We need the rotating shoulder of a small robot arm. Take the upright axis as x = y = 0 and the pedestal as z = 0, with x forward and y left.

From below, the first reducer's output meets you at z = 176: pilot 110, twelve M4 on 102. A guide tube's flange, 46 across and 2 thick, lies on top of it. The upper arm's barrel, 118 across, turns about a level axis at x = 75, z = 330, between y = -75 and 75. Its reducer's output face is at y = 96: pilot 64, eight M8 on 42, peak 200 Nm, with a grease hole in its middle. Its body, 86 across, turns with the arm and stands out to y = 94. Rubber pads on the arm, between y = 74 and 94, stop it against your front and back edges at 140° forward and 60° back from upright. The arm must slide in from the right. A cable housing then closes that side at y = -76 and steadies the arm in a second bearing, and the harness crosses into it near x = 10, z = 225.

The base ends at z = 160, radius 85. From it a rubber-capped stop, 12 wide at radius 68, rises to z = 176 behind the axis, and is changed from behind; meet it at ±170° with 127 Nm. In a crash its steel blade must bend before you break: it is S355, 22 x 8, and held at z = 136. Hands must reach the harness from above. Stay within 130 of the middle to either side. Wet, IP67; 2,000 a year.

As the arm enters from the right, the turret itself can carry it only on the left. The turret is a hollow body with one cheek, gravity die cast in A356 on a sand core, with walls of about 5 mm.

The cheek is a box from y = 85 to 115, which resists the 200 Nm better than a single plate. Its inner wall lies right behind the arm's stop pads. Inside it a web 7.5 mm thick takes the eight M8, whose heads are reached through a round opening in the outer face. The opening has a seat for a 90 mm cap.

The deck over the first reducer is 11 mm thick, enough for its blind M4 threads, and has a 2 mm recess for the guide tube. A conical skirt covers the base's rim with a 1 mm gap. The stop lug is cast into both skirt and deck, so the 127 / 0.068 = 1.9 kN doesn't bend it as a free post. In a crash the blade bends at 355 × 22 × 8² / 4 / 31 = 4.0 kN, or some 5 kN if its steel is better than its grade. Where the lug joins the skirt, over 18 x 15 mm, that makes at most 5000 × 11 / (18 × 15² / 6) = 81 MPa, about half the yield of A356-T6, and the deck keeps the skirt's 6 mm wall from bending with the lug, so the blade gives way first.

The right side is milled flat at y = -76 for the cable housing. A 66 mm hole in the top gives access to the harness and is closed by a lid on an O-ring.

The model, in CadQuery:

```python
"""Turret."""

import cadquery as cq
from math import acos, atan2, cos, hypot, pi, radians, sin, tan

SHOULDER_X, SHOULDER_Z = 75, 330
J1_TRAVEL = 170
MIDDLE = (0, 0)
J2_AT = (SHOULDER_X, SHOULDER_Z)
WALL = 5
LEAST_R = 2
DRAFT = tan(radians(1.2))
STOCK = 2
TOWER_R, TOWER_HIGH = 85, 160
TURRET_HALF, CHEEK_IN, BARREL_R, BARREL_HALF = 115, 85, 59, 75
SKIRT_LOW, SKIRT_RIM, SKIRT_HIGH, SKIRT_TOP_R = TOWER_HIGH + 1, 171, 220, 70
TURRET_LOW, TURRET_TOP, TURRET_BACK, TURRET_FRONT = 190, 255, -45, 74
TURRET_SIDE = BARREL_HALF + 1
LID_Z = TURRET_TOP + 0.5
WEB = 8
CAP_D, CAP_THICK = 90, 3
PITCH = {4: 0.7, 5: 0.8}
CLEAR = {8: 9}
LEAD_IN = 0.5
J1_LONG, J1_FLANGE = 44, 110
J2_HUB, J2_OUTPUT = 64, 42
J1_FACE = 132
J2_FACE = 96
J1_OUT = J1_FACE + J1_LONG
TUBE_SEAT = 46
OVERRUN = 0.3
STOP_R = 68
BLADE_THICK = 8
BLADE_PAD = 2
SKIRT_NOTCH = 30
BLADE_TOP = 176
MARK_WIDE, MARK_DEEP, MARK_LONG = 3, 1, 5  # at zero a 3 mm key lies in both notches of a joint


def polar(r, angle, centre=MIDDLE):
    return centre[0] + r * cos(radians(angle)), centre[1] + r * sin(radians(angle))


def circle_of(count, d, start=0, centre=MIDDLE):
    return [polar(d / 2, start + 360 * k / count, centre) for k in range(count)]


def rounded(*corners):
    """The circles in the corners (u, v, radius) of a convex counter-clockwise polygon."""
    circles = []
    for k, (u, v, r) in enumerate(corners):
        here = cq.Vector(u, v, 0)
        a, b = ((cq.Vector(*corners[j % len(corners)][:2], 0) - here).normalized() for j in (k - 1, k + 1))
        centre = here + (a + b) * (r / abs(a.cross(b).z))
        circles.append((centre.x, centre.y, r))
    return circles


def oblong(us, vs, r):
    return rounded((us[0], vs[0], r), (us[1], vs[0], r), (us[1], vs[1], r), (us[0], vs[1], r))


CHEEK = [(69, TURRET_LOW + 10, 10), (*J2_AT, BARREL_R + 1), (TURRET_BACK + 50, 290, 50), (TURRET_BACK + 10, TURRET_LOW + 10, 10)]
TURRET_BODY = rounded((TURRET_BACK + 1.5, TURRET_LOW + 1.5, 9), (TURRET_FRONT, TURRET_LOW + 1.5, 8), (TURRET_FRONT, 226, 30),
                      (62, TURRET_TOP, 8), (TURRET_BACK + 1.5, TURRET_TOP, 8))
LID = oblong((-36, 52), (-43, 43), 7)


def workplane(axis, level):
    """A workplane across an axis; its coordinates are the other two in the order x, y, z."""
    if axis == "Z":
        return cq.Workplane("XY", origin=(0, 0, level))
    return cq.Workplane("XZ", origin=(0, level, 0))


def tangents(circles):
    """Direction of the outward normal on each straight run of a band round the circles, counter-clockwise."""
    return [atan2(b[1] - a[1], b[0] - a[0]) - acos((a[2] - b[2]) / hypot(b[0] - a[0], b[1] - a[1]))
            for a, b in zip(circles, circles[1:] + circles[:1])]


def band(circles, inset, axis, level):
    """The outline of lines and arcs round circles (u, v, radius)."""
    normals = tangents(circles)
    outline = workplane(axis, level)
    for k, (u, v, r) in enumerate(circles):
        before = normals[k - 1]
        turn = (normals[k] - before) % (2 * pi)
        more = max(inset + LEAST_R - r, 0) if r > LEAST_R else 0
        u -= more / cos(turn / 2) * cos(before + turn / 2)
        v -= more / cos(turn / 2) * sin(before + turn / 2)
        rim = r + more - inset
        start, middle, end = ((u + rim * cos(angle), v + rim * sin(angle))
                              for angle in (before, before + turn / 2, before + turn))
        outline = outline.lineTo(*start) if k else outline.moveTo(*start)
        outline = outline.threePointArc(middle, end)
    return outline.close().val()


def slab(axis, circles, *levels):
    """A solid along an axis through levels, each a coordinate or (coordinate, inset of the outline)."""
    levels = [level if isinstance(level, tuple) else (level, 0) for level in levels]
    return cq.Workplane(obj=cq.Solid.makeLoft([band(circles, inset, axis, level) for level, inset in levels], True))


def rod(axis, spot, d, start, end, end_d=None):
    """A cylinder or cone along an axis."""
    u, v = spot
    if axis == "Z":
        foot, way = cq.Vector(u, v, start), cq.Vector(0, 0, 1)
    else:
        foot, way = cq.Vector(u, start, v), cq.Vector(0, 1, 0)
    if end_d is None:
        return cq.Workplane(obj=cq.Solid.makeCylinder(d / 2, end - start, foot, way))
    return cq.Workplane(obj=cq.Solid.makeCone(d / 2, end_d / 2, end - start, foot, way))


def spun(profile):
    """A profile of (radius, level) revolved about z."""
    return cq.Workplane("XZ").polyline([(-r, z) for r, z in profile]).close().revolve(360, (0, 0, 0), (0, 1, 0))


def blend(body, radius, place):
    """Fillets the edge of a casting that passes nearest to the place, and those that run on from it."""
    spot = cq.Vertex.makeVertex(*place)
    edge = min(body.edges().vals(), key=lambda e: e.distance(spot))
    return body.newObject([edge]).fillet(radius)


def sunk(side, top, profile, spots):
    """A profile of (radius, depth) revolved at each spot, going in from a side such as "+Y"."""
    way = 1 if side in ("-Z", "+Y") else -1
    tool = spun([(0, 0)] + [(r, way * depth) for r, depth in profile]).val()
    return workplane(side[1], top).pushPoints(spots).eachpoint(lambda loc: tool.moved(loc), True)


def pocket(side, top, floor, d, spots=(MIDDLE,)):
    depth = abs(top - floor)
    return sunk(side, top, [(d / 2, 0), (d / 2, depth), (0, depth)], spots)


def seat(side, top, floor, d, spots=(MIDDLE,)):
    """A fine bore with a lead-in."""
    r, depth = d / 2, abs(top - floor)
    return sunk(side, top, [(r + LEAD_IN, 0), (r, LEAD_IN), (r, depth), (0, depth)], spots)


def drilled(side, top, depth, d, spots=(MIDDLE,)):
    r = d / 2
    return sunk(side, top, [(r, 0), (r, depth), (0, depth + r * tan(radians(20)))], spots)


def tapped(side, top, depth, d, spots=(MIDDLE,)):
    r = d / 2
    core, end = r - PITCH[d] / 2, depth + 2 * PITCH[d]
    return sunk(side, top, [(r, 0), (r, depth), (core, depth), (core, end), (0, end + core * tan(radians(20)))], spots)


def slot(axis, start, end, d, spots):
    return slab(axis, [(*spot, d / 2) for spot in spots], start, end)


def turret_skin():
    reach = CHEEK_IN + 2
    body = slab("Y", TURRET_BODY, (-reach, reach * DRAFT), 0, (reach, reach * DRAFT)).intersect(
        cq.Workplane(origin=(-99, -TURRET_SIDE - STOCK, 0)).box(198, 99 + TURRET_SIDE + STOCK, 400, centered=False))
    skin = spun([(0, SKIRT_LOW - STOCK), (TOWER_R, SKIRT_LOW - STOCK), (TOWER_R, SKIRT_RIM),
                 (SKIRT_TOP_R, SKIRT_HIGH), (0, SKIRT_HIGH + 16)]).union(body)
    skin = blend(skin, 3, (TURRET_FRONT, 11, 205))
    skin = skin.union(slab("Y", CHEEK, CHEEK_IN, (TURRET_HALF, 1)).faces(">Y").edges().fillet(6))
    skin = blend(skin, 2.5, (0, CHEEK_IN, TURRET_TOP))
    return (
        skin
        .union(rod("Y", J2_AT, 2 * BARREL_R, TURRET_SIDE + 0.3, CHEEK_IN, 2 * BARREL_R + 1))
        .union(slab("Z", LID, (TURRET_TOP - 4, -0.5), (LID_Z + STOCK, -0.5)))
    )


TRAY_SCREWS = [(-29, 203), (58, 203), (52, 243), (-29, 243)]
LID_SCREWS, LID_HOLE_AT, LID_HOLE, LID_GROOVE = [(x, y) for x in (-29, 45) for y in (-35, 35)], (6, 0), 66, 75.5
CHEEK_MOUNT = polar(52, 243, J2_AT)


def turret_room():
    """The sand core: cone, body and cheek."""
    room = slab("Y", TURRET_BODY, (-100, WALL + 1), (100, WALL + 1))
    room = room.union(slab("Y", CHEEK, (CHEEK_IN + WALL, WALL), (TURRET_HALF - WALL, WALL + 1))
                      .faces("<Y or >Y").edges().fillet(3))
    for x, z in TRAY_SCREWS:  # bosses that run out through the floor or the roof
        out = 14 if z > 223 else -14
        room = room.cut(slab("Y", [(x, z, 6), (x, z + out, 7)], -101, -60))
    for spot in LID_SCREWS:
        room = room.cut(rod("Z", spot, 11, 243, 256, 13))
    room = room.cut(rod("Y", J2_AT, 2 * BARREL_R - 4, 80, 120))

    profile = [(0, 140), (79, 140), (79, 172), (75, 180), (64, 180), (60, J1_OUT - 3), (15, J1_OUT - 3), (15, 182), (20, 187),
               (70, 187), (73, 191), (65, SKIRT_HIGH - 4), (0, SKIRT_HIGH + 11), (0, 140)]
    section = cq.Sketch().polygon([(-r, z) for r, z in profile]).vertices("not >X").fillet(LEAST_R)
    room = room.union(cq.Workplane("XZ").placeSketch(section).revolve(360, (0, 0, 0), (0, 1, 0)))

    lug = [(r, 0, r * sin(radians(J1_TRAVEL + OVERRUN)) - BLADE_THICK / 2 - BLADE_PAD) for r in (STOP_R - 1, TOWER_R - 1)]
    return (
        room
        .cut(slab("Z", lug, SKIRT_LOW + 1, 182))  # the J1 stop, cast into both skirt and roof
        .union(rod("Z", LID_HOLE_AT, LID_HOLE, 240, 262))
        .union(rod("Y", J2_AT, 91, 60, J2_FACE - 3, 89))
        .union(rod("Y", J2_AT, 55, J2_FACE + WEB + 1, 125, 57))
    )


turret = turret_skin().cut(turret_room())

# skirt and J1 reducer, from below
turret = (
    turret
    .cut(pocket("-Z", SKIRT_LOW - STOCK, SKIRT_LOW, 2 * TOWER_R + 6))
    .cut(pocket("-Z", J1_OUT - 4, J1_OUT - 2, 122))
    .cut(seat("-Z", J1_OUT - 2, J1_OUT, J1_FLANGE))
    .cut(seat("-Z", J1_OUT, J1_OUT + 2, TUBE_SEAT))
    .cut(tapped("-Z", J1_OUT, 7, 4, circle_of(12, 102, 15)))
    # stop notch
    .cut(slot("Z", SKIRT_LOW, BLADE_TOP + 1, 14, [(4.5 - TOWER_R, side * SKIRT_NOTCH / 2) for side in (-1, 1)]))
)

# side with the tray, J2 pilot and the zero notches
turret = (
    turret
    .cut(slab("Y", oblong((-40, 70), (TURRET_LOW + 9, 250), 3), (-TURRET_SIDE, -10), (-TURRET_SIDE - 4.5, -10)))
    .cut(tapped("-Y", -TURRET_SIDE, 11, 5, TRAY_SCREWS))
    .cut(pocket("-Y", J2_FACE - 3, J2_FACE - 1.5, 88, [J2_AT]))
    .cut(seat("-Y", J2_FACE - 1.5, J2_FACE, J2_HUB, [J2_AT]))
    .cut(slot("Y", -TOWER_R - 1, MARK_DEEP - TOWER_R, MARK_WIDE, [(0, SKIRT_LOW - 1), (0, SKIRT_LOW + MARK_LONG)]))
    .cut(slot("Y", TURRET_SIDE, TURRET_SIDE + MARK_LONG, MARK_WIDE, [polar(BARREL_R + out, 0, J2_AT) for out in (0.5, 2)]))
)

# cheek: cap, screw heads, J2 output, grease plug and the blanked mount
turret = (
    turret
    .cut(pocket("+Y", TURRET_HALF, TURRET_HALF - CAP_THICK, CAP_D + 0.5, [J2_AT]))
    .cut(pocket("+Y", TURRET_HALF - CAP_THICK, J2_FACE + WEB - 0.5, 60, [J2_AT]))
    .cut(drilled("+Y", J2_FACE + WEB - 0.5, WEB + 4, CLEAR[8], circle_of(8, J2_OUTPUT, 0, J2_AT)))
    .cut(tapped("+Y", J2_FACE + WEB - 0.5, WEB + 2, 5, [J2_AT]))
    .cut(tapped("+Y", TURRET_HALF - CAP_THICK, 8, 4, circle_of(3, 76, 110, J2_AT)))
    .cut(pocket("+Y", TURRET_HALF, TURRET_HALF - 1, 12, [CHEEK_MOUNT]))
    .cut(tapped("+Y", TURRET_HALF - 1, 7, 5, [CHEEK_MOUNT]))
)

# top: lid face, lid screws and seal groove
turret = (
    turret
    .cut(slab("Z", oblong((-30, 46), (-37, 37), 3), (LID_Z, -10), (LID_Z + 4.5, -10)))
    .cut(tapped("+Z", LID_Z, 8.2, 4, LID_SCREWS))
    .cut(cq.Workplane(origin=(*LID_HOLE_AT, LID_Z)).circle(LID_GROOVE / 2 + 1).circle(LID_GROOVE / 2 - 1).extrude(-1.15))
)

result = turret
```
